- Small bevel gear at the front of a robot's forearm; it turns a cross shaft that tilts the torch.
- Datum: the point where the two shaft axes cross at 90°; distances run rearward.
- Mating bevel wheel: module 1.5, 20°, 50 teeth, shift −0.1, face 7, stub teeth (0.8 addendum, 1.0 dedendum). Ratio 20 to 50.
- Drive shaft: 20 mm, hollow, ends at 45. A 10 mm shaft runs through it and on to 21, turning separately.
- Behind: a bearing's inner ring and its shim end at 68.5 and need a face to bear on.
- In front: a thrust washer begins at 31.4.
- 2 N m peak, both ways; greased.
- Needed: 1,000 a year.

The pinion has to grip one shaft and let another through. Its bore is therefore stepped: 20 mm for the drive shaft as far as 45, then 12 mm, which leaves 1 mm round the inner shaft. The step also keeps metal under the teeth. A 20 mm bore carried on would leave 1.3 mm at their small end.

A 27 mm sleeve runs back to 68.5 and bears on the shim, which sets the mesh. The bore is ground 0.025 under size for a press fit, and two M4 set screws at right angles secure it. The bore's mouth at 68.5 has a 0.5 mm chamfer, since a sharp one would scrape the shaft as it is pressed on; the face left for the shim is 3 mm wide. Torque is small: 2 N m on a mean radius of 13.7 mm is 146 N.

The blank is turned from 16MnCr5. The 20 stub teeth are milled on a dividing head; their low height lets an end mill pass the gaps. Case-hardening follows.

The model, in FreeCAD:

```python
"""Bend bevel pinion."""

import math

import FreeCAD as App
import Part
from FreeCAD import Vector

FOREARM = 720  # axis 3 to the wrist centre
LEAD_IN = 0.5  # chamfer at seats and shaft ends
TIGHT = 0.025
SHIM_T = 0.5  # between the bearing's inner ring and the sleeve; picked to set the mesh
PRESSURE_ANGLE = 20
BACKLASH = 0.025  # in modules, taken off each tooth: room for growth in hardening, run-out and the place of the bores

ORIGIN, AXIS_Z = Vector(0, 0, 0), Vector(0, 0, 1)


def polar(r, angle, centre=(0, 0)):
    return centre[0] + r * math.cos(math.radians(angle)), centre[1] + r * math.sin(math.radians(angle))


def flank(module, teeth, shift, r):
    """Half the angle, in degrees, that an involute tooth takes up at radius r."""
    alpha, pitch_r = math.radians(PRESSURE_ANGLE), module * teeth / 2
    roll = math.acos(min(1, pitch_r * math.cos(alpha) / r))
    thickness = module * (math.pi / 2 + 2 * shift * math.tan(alpha) - BACKLASH)
    return math.degrees(thickness / (2 * pitch_r) + math.tan(alpha) - alpha - math.tan(roll) + roll)


BEVEL_SAG = 0.1  # of the gap's floor
BEVEL_ADDENDUM, BEVEL_DEDENDUM = 0.8, 1.0  # stub teeth, in modules, so that an end mill passes the gaps


def bevel_point(gear, height, across=0, scale=1):
    """A point of the back cone, so high over the pitch circle; scale draws it toward the apex."""
    module, teeth, mate, shift, face = gear
    cone = math.atan2(teeth, mate)
    return Vector(module * teeth / 2 + height * math.cos(cone), across, -module * mate / 2 + height * math.sin(cone)) * scale


def bevel_toe(gear):
    module, teeth, mate, shift, face = gear
    return 1 - 2 * face / (module * math.hypot(teeth, mate))


def bevel_gap(gear):
    """One side of a tooth gap at the heel as (height, half width): root, foot, middle and top of the flank."""
    module, teeth, mate, shift, face = gear
    teeth = teeth * math.hypot(teeth, mate) / mate
    pitch_r = module * teeth / 2
    root, top = pitch_r + module * (shift - BEVEL_DEDENDUM), pitch_r + module * (shift + BEVEL_ADDENDUM) + 0.4
    foot = max(root + 0.2, pitch_r * math.cos(math.radians(PRESSURE_ANGLE)))
    side = [polar(r, 180 / teeth - flank(module, teeth, shift, r), (-pitch_r, 0)) for r in (foot, (foot + top) / 2, top)]
    return [(root - pitch_r, side[0][1]), *side]


def cut_bevel_teeth(blank, gear):
    """Cuts straight bevel teeth; a tooth stands on +x."""
    teeth = gear[1]
    gap = bevel_gap(gear)
    ends = []
    for scale in (1.04, bevel_toe(gear) - 0.03):
        left = [bevel_point(gear, h, w, scale) for h, w in gap]
        right = [bevel_point(gear, h, -w, scale) for h, w in gap]
        floor = bevel_point(gear, gap[0][0] - BEVEL_SAG, 0, scale)
        ends.append(Part.Wire([
            Part.Arc(right[0], floor, left[0]).toShape(),
            Part.LineSegment(left[0], left[1]).toShape(),
            Part.Arc(left[1], left[2], left[3]).toShape(),
            Part.LineSegment(left[3], right[3]).toShape(),
            Part.Arc(right[3], right[2], right[1]).toShape(),
            Part.LineSegment(right[1], right[0]).toShape(),
        ]))
    cutter = Part.makeLoft(ends, True, True)
    return blank.cut([cutter.rotated(ORIGIN, AXIS_Z, (i + 0.5) * 360 / teeth) for i in range(teeth)])


TUBE_END = 585
SPIGOT_L = 16
PLATE_FACE = TUBE_END - SPIGOT_L
OUTER_SHAFT_D = 20
OUTER_SHAFT_END = 593
CROSS_X = -82
BEND_BEVEL_PINION = (1.5, 20, 50, 0.1, 7)  # module, teeth, mate, shift, face; apex at the origin, body toward -z

APEX = FOREARM + CROSS_X
BEND_PINION_START = PLATE_FACE + SHIM_T - APEX
BEND_PINION_D, BEND_PINION_BORE_D = 27, 12
BEND_PINION_SCREW = PLATE_FACE - APEX + 10


def bevel_pinion_blank(gear):
    module, teeth, mate, shift, face = gear
    tip_h, under_h = module * (BEVEL_ADDENDUM + shift), module * (shift - BEVEL_DEDENDUM) - 0.3
    under, tip = bevel_point(gear, under_h), bevel_point(gear, tip_h)
    nose = bevel_point(gear, under_h, 0, bevel_toe(gear)).z
    shaft_r, seat_r, bore_r = BEND_PINION_D / 2, (OUTER_SHAFT_D - TIGHT) / 2, BEND_PINION_BORE_D / 2
    seat_end = OUTER_SHAFT_END - APEX
    points = [
        (shaft_r, BEND_PINION_START),
        (shaft_r, under.z),
        (under.x, under.z),
        (tip.x, tip.z),
        (tip.x * nose / tip.z, nose),
        (bore_r, nose),
        (bore_r, seat_end),
        (seat_r, seat_end),
        # The bore's mouth has a lead-in, for the press fit
        (seat_r, BEND_PINION_START + LEAD_IN),
        (seat_r + LEAD_IN, BEND_PINION_START),
    ]
    section = Part.Face(Part.makePolygon([Vector(r, 0, z) for r, z in points + points[:1]]))
    # The seam lies in a tooth gap, clear of the screw holes
    section.rotate(ORIGIN, AXIS_Z, 2.5 * 360 / teeth)
    return section.revolve(ORIGIN, AXIS_Z, 360)


def make_bend_bevel_pinion():
    pinion = bevel_pinion_blank(BEND_BEVEL_PINION)
    # Two M4 screw holes through the wall, at nominal diameter
    holes = []
    for angle in (0, 90):
        out = Vector(*polar(1, angle), 0)
        holes.append(Part.makeCylinder(4 / 2, 6, out * 14.5 + Vector(0, 0, BEND_PINION_SCREW), out * -1))
    pinion = pinion.cut(holes)
    return cut_bevel_teeth(pinion, BEND_BEVEL_PINION)


result = make_bend_bevel_pinion()
Part.show(result)
```
